1,000 a year of the screw that drives a syringe pump's pusher. All lengths run from the tail bearing's inner ring, on the side facing the pusher.

- Tail bearing: bore 6, 5 wide, inner ring 8.9 across, lying on the minus side of the datum.
- Thrust bearing: bore 8, 5 wide, inner ring 10.2 across, near face at 156.9. It takes all the thrust, 156 N in use and about 300 N at a stall.
- Toothed pulley: bore 6, from 165 to 181, stopped against the screw at 165, with an M3 set screw at 177.5. Torque up to 290 N mm.
- One-sided nut: 60 degree V thread, 24 turns an inch, 9.65 over the grooves and 8.1 at the crests. It works from 14 to 152 and drops into mesh sideways.

Both bearings and the pulley must slip on by hand, for service. The thread runs in grease; ethanol gets wiped over it.

Ethanol and bare running surfaces call for stainless; 303 turns cleanly. The thread is 3/8-24, 9.525 mm outside, cut between 2 and 153.4 mm so that the nut never runs off it.

I cut it to a nearly full V with a 7.9 mm root. That leaves crests only 0.07 mm wide, so a nut arriving sideways mostly slides down a flank instead of resting on top. The thread ends in 7.8 mm reliefs.

At the thrust end the full 9.525 mm diameter forms the shoulder, smaller than the 10.2 mm inner ring, so it never rubs the outer one. At the tail the 7.8 mm neck does the same against the 8.9 mm ring.

Journals of 7.99 and 5.99 mm slip into their bearings. The pulley's 5.98 mm seat starts at a step at 165 mm and has a flat 8 mm long for the set screw. At the 7.8 mm neck, 300 N gives 6.3 MPa. Overall length is 187 mm.

CAD program (CadQuery, mm):

```python
"""Lead screw."""

import math

import cadquery as cq

SCREW_D, LEAD, THREAD_ANGLE = 9.525, 25.4 / 24, 60  # 3/8-24 UNF, run in PTFE grease
ROOT_D, THREAD_TIP = 7.9, 0.05  # cut to a full V, so that the half nut slides off the crests into mesh
NECK_D, NECK_L, LAND_L = 7.8, 2, 1.5  # the thread ends in reliefs
PULLEY_BORE, FLAT_L, FLAT_DEPTH = 6, 8, 0.5
THRUST_BORE = 8
BEARING_W = 5
FLANGE_T = 1.1
TAIL_BORE = 6
SLIP = 0.01
THRUST_JOURNAL = THRUST_BORE - SLIP
TAIL_JOURNAL = TAIL_BORE - SLIP
PULLEY_SEAT = PULLEY_BORE - 2 * SLIP
HOLDER_X = 1
HOLDER_L = 37.5
BEARING_SINK = 1
DRIVE_X = 195.5
TEETH_X = 203.5
TEETH_W = 7
RIM_T = 1
HUB_L = 7
HOLDER_END = HOLDER_X + HOLDER_L
SCREW_X = HOLDER_END - BEARING_SINK  # the lead screw's two shoulders
THRUST_X = DRIVE_X - FLANGE_T
SCREW_END = TEETH_X + TEETH_W + RIM_T + HUB_L + 0.5


def turned(*profile):
    """A solid of revolution about z, from (radius, z) corners."""
    return cq.Workplane("XZ").polyline(profile).close().revolve(360, (0, 0, 0), (0, 1, 0))


SHOULDER_Z, PULLEY_Z, SCREW_TIP = (x - SCREW_X for x in (THRUST_X, TEETH_X - RIM_T, SCREW_END))
SEAT_L, THREAD_END = BEARING_W + 0.5, SHOULDER_Z - LAND_L - NECK_L


def thread_groove(root_d, mouth_d):
    """One turn of the right-hand V groove."""
    tip = THREAD_TIP / 2
    mouth = tip + abs(mouth_d - root_d) / 2 * math.tan(math.radians(THREAD_ANGLE / 2))
    helix = cq.Wire.makeHelix(LEAD, LEAD, SCREW_D / 2)
    return (
        cq.Workplane("XZ")
        .polyline([(root_d / 2, -tip), (mouth_d / 2, -mouth), (mouth_d / 2, mouth), (root_d / 2, tip)])
        .close()
        .sweep(helix, isFrenet=True)
    )


t, n, r, j, p = (d / 2 for d in (TAIL_JOURNAL, NECK_D, SCREW_D, THRUST_JOURNAL, PULLEY_SEAT))
groove = thread_groove(ROOT_D, SCREW_D + 0.05).val()
screw = turned(
    (0, -SEAT_L), (t - 0.4, -SEAT_L), (t, 0.4 - SEAT_L), (t, 0), (n, 0), (n, NECK_L), (r, NECK_L + r - n), (r, THREAD_END), (n, THREAD_END),
    (n, THREAD_END + NECK_L), (r, THREAD_END + NECK_L), (r, SHOULDER_Z), (j, SHOULDER_Z), (j, PULLEY_Z - 0.4), (j - 0.4, PULLEY_Z),
    (p, PULLEY_Z), (p, SCREW_TIP - 0.8), (p - 0.8, SCREW_TIP), (0, SCREW_TIP),
)
flat = (
    cq.Workplane("XY", origin=(PULLEY_SEAT - FLAT_DEPTH, 0, SCREW_TIP - FLAT_L))
    .box(PULLEY_SEAT, PULLEY_SEAT, FLAT_L, centered=(True, True, False))
)
thread = (
    cq.Workplane("XY")
    .pushPoints([(0, 0, k * LEAD) for k in range(1, round((THREAD_END + NECK_L / 2) / LEAD))])
    .eachpoint(lambda loc: groove.moved(loc))
)

result = screw.cut(flat).cut(thread, clean=False)
```
